Between the two insulating boards under a sintering furnace's hot chamber, a thin barrier must keep binder vapour and hot gas from seeping out of the porous inner board into the outer one. With the chamber's axis and front edge as datum, it has the 0.4 mm between boards at 198 and 198.4 mm below the axis and runs from 0 to 430 mm back; the side walls' barriers, whose outer faces are 198.4 mm from the axis, stand on it with their lower edges. Two M8 bolts pass on the centre line at 110 and 330 mm, and four 16 mm hearth posts 70 mm to either side at 55 and 395 mm; the place is hot, under vacuum or inert gas, carbon is welcome there, and 20 furnaces are built a year.

What is asked for is a gas-tight layer that survives between two hot boards and takes almost no height. Expanded graphite foil of 1 g/cm³ does this: felt is open to gas, the foil is not, and it stands the same heat. It is cut on the router's vacuum table, which holds a limp sheet flat and needs no die for 20 pieces a year.

The sheet is 396.8 x 430 mm and 0.4 mm thick. Its width reaches the outer faces of the side barriers, so they stand on it and the corner is closed. Cut to the 396 mm between their inner faces, it would leave their lower edges without a seat.

Every hole is a leak, but these cannot be close: they are 10 mm for the M8 bolts and 20 mm for the 16 mm posts, a gap of 1 mm and 2 mm all round. Holes of 8.5 mm and 16.5 mm, with a gap of 0.25 mm, would be enough only while the furnace is cold. The steel casing that carries posts and bolts grows by 0.82% in the heat, and the foil hardly at all: the posts, 340 mm apart, spread by up to 2.8 mm and the bolts, 220 mm apart, by up to 1.8 mm, where two such holes together give 0.5 mm, so they would tear the foil. The wider holes give 4 mm at the posts and 2 mm at the bolts. The price is that the gaps leave 0.3% of the sheet open. The boards on both sides keep the foil flat, so it needs no fixing.

CAD program (build123d, mm):

```python
"""Floor foil, drawn upside down: z = 0 is its upper face, 198 below the chamber's axis, and z points down; y = 0 is the front edge."""

from build123d import *

SHEET = 2
BEND_R = 2
PORT_BORE = 14
THERMOCOUPLE_Y = (326, 420)
SWEEP_Y = 420
ZONE_Y = 160
ZONE_LENGTH = 430
ZONE_HALF = 165
FELT = 30
LINER = 3
FOIL = 0.4
INNER_HALF = ZONE_HALF + LINER                  # the hot faces of inner and outer felt
OUTER_HALF = INNER_HALF + FELT + FOIL
CASING_HALF = OUTER_HALF + FELT                 # inside the sheet
CASING_OUT = CASING_HALF + SHEET
FELT_HOLE = 8.5
FELT_BOLT_Y = (270, 490)
SHEATH_HOLE = PORT_BORE
HEARTH_POST_Y = (215, 555)
HEARTH_POST_U = 70
HEARTH_POST_D = 16
HEARTH_POSTS = [(u, y) for y in HEARTH_POST_Y for u in (-HEARTH_POST_U, HEARTH_POST_U)]
FOIL_POST_HOLE, FOIL_BOLT_HOLE = 20, 10         # the hot casing spreads the posts by up to 2.8 and the bolts by 1.8; the foil hardly grows
CROSS_BAR = (420, 40, 15)
RUNNER = (30, 6)
RUNNER_SCREW_Y = 138
LEDGE_V = -(CASING_OUT + CROSS_BAR[2] + RUNNER[1])
LOOP_Y = (245, 375, 505)
ROD_THREAD = 16
ROD_OFFSET = 16
FEED_V = -90
FEED_Y = [y + ROD_OFFSET for y in LOOP_Y]
GROWTH, PACKING = 0.0082, 5                     # the hot casing grows away from the runners' screws; soft felt round each stem's sleeve takes it up
FEED_HOLES = [(y - round(GROWTH * (y - RUNNER_SCREW_Y) / 2, 1), FEED_V - round(GROWTH * (FEED_V - LEDGE_V) / 2, 1)) for y in FEED_Y]  # y, v: in line with the stems at half heat
SWEEP_D = ROD_THREAD
SLEEVE_D = 46
Z = Vector(0, 0, 1)
CUT = Mode.SUBTRACT
STANDING = (Align.CENTER, Align.CENTER, Align.MIN)


def block(x, y, z, mode=Mode.ADD):
    """A box; each size is (from, to), or a width about 0."""
    spans = [sorted(s) if isinstance(s, tuple) else (-s / 2, s / 2) for s in (x, y, z)]
    with Locations(tuple((a + b) / 2 for a, b in spans)):
        Box(*(b - a for a, b in spans), mode=mode)


def holes(d, places, along, depth):
    with Locations(*(Plane(origin=p, z_dir=along) for p in places)):
        Cylinder(d / 2, depth, align=STANDING, mode=CUT)


WALL_HOLES = {                                  # what passes each wall of the insulation: diameter, places (across, y)
    "floor": (HEARTH_POST_D + 0.5, HEARTH_POSTS), "roof": (SHEATH_HOLE, [(0, y) for y in THERMOCOUPLE_Y]),
    "left": (SWEEP_D, [(0, SWEEP_Y)]), "right": (SLEEVE_D + 2 * PACKING, [(-v, y) for y, v in FEED_HOLES]),
}


def zone_wall(half, thick, *openings, gap=0, eased=False):
    """A wall of one layer, with its hot face on z = 0; it stands back all round by the gap."""
    with BuildPart() as part:
        block(2 * (half - gap), (gap, ZONE_LENGTH - gap), (0, thick))
        if eased:
            chamfer(part.edges().filter_by(Axis.Y).group_by(Axis.Z)[-1], BEND_R)
        for d, places in ((FELT_HOLE, [(0, y) for y in FELT_BOLT_Y]), *openings):
            holes(d, [(u, y - ZONE_Y, 0) for u, y in places], Z, thick)
    return part.part


result = zone_wall(OUTER_HALF, FOIL, (FOIL_POST_HOLE, WALL_HOLES['floor'][1]), (FOIL_BOLT_HOLE, [(0, y) for y in FELT_BOLT_Y]))
```
